A small plastic roller turns freely on a fixed pin and presses sealing tape against a feed roller. Something must keep it from walking off the pin's free end.
- Datum: the free end of the pin. The pin is 6.03 across and smooth, without groove or flat.
- Roller: its end face lies 8 from the datum. It needs about 0.2 end play to turn freely.
- Side push: no more than the 20 N that holds the roller on the tape.
- Room: a side wall stands 11.5 from the pin's axis, and nothing should stick out past the pin's end.
- It must come off with a hand tool when the roller is changed.
- Lint and traces of adhesive; no oil near the tape.
- Required: 300 a year.

The pin offers nothing to hook into, so the stop has to clamp anywhere on a smooth shaft. A ring with a set screw does that and comes off with a hexagon key. It is turned and drilled from 304 bar, which stays clean beside the tape without oil or coating.

The ring is 7.8 mm long. Flush with the pin's end, it stands 0.2 mm from the roller, so the fitter has nothing to measure. The bore is 6.1 mm and slides over the 6.03 mm pin by hand.

At 11 mm outside, the wall is 2.45 mm thick. That gives an M3 thread nearly five turns, enough for a screw that resists 20 N. The ring still stands 6 mm clear of the side wall. The thread is radial, close to the middle of the length, and tapped in a jig. Both outer edges have 0.5 mm chamfers.

The part in FreeCAD (millimetres):

```python
"""Pinch collar. The pin's axis is z, and its free end, the datum, lies at z = 24; the roller is below."""

import FreeCAD as App
import Part
from FreeCAD import Vector

X, Z = Vector(1, 0, 0), Vector(0, 0, 1)

PINCH_END = 24

# with a lead-in at both ends
lead = 0.5
piece = Part.makeCylinder(11 / 2, 7.8, Vector(0, 0, PINCH_END - 7.8), Z)
piece = piece.makeChamfer(lead, [e for e in piece.Edges if isinstance(e.Curve, Part.Circle)])

piece = piece.cut(Part.makeCylinder(6.1 / 2, 8, Vector(0, 0, PINCH_END), -Z))
piece = piece.cut(Part.makeCylinder(3 / 2, 6, Vector(0, 0, PINCH_END - 4), -X))

result = piece
Part.show(result)
```
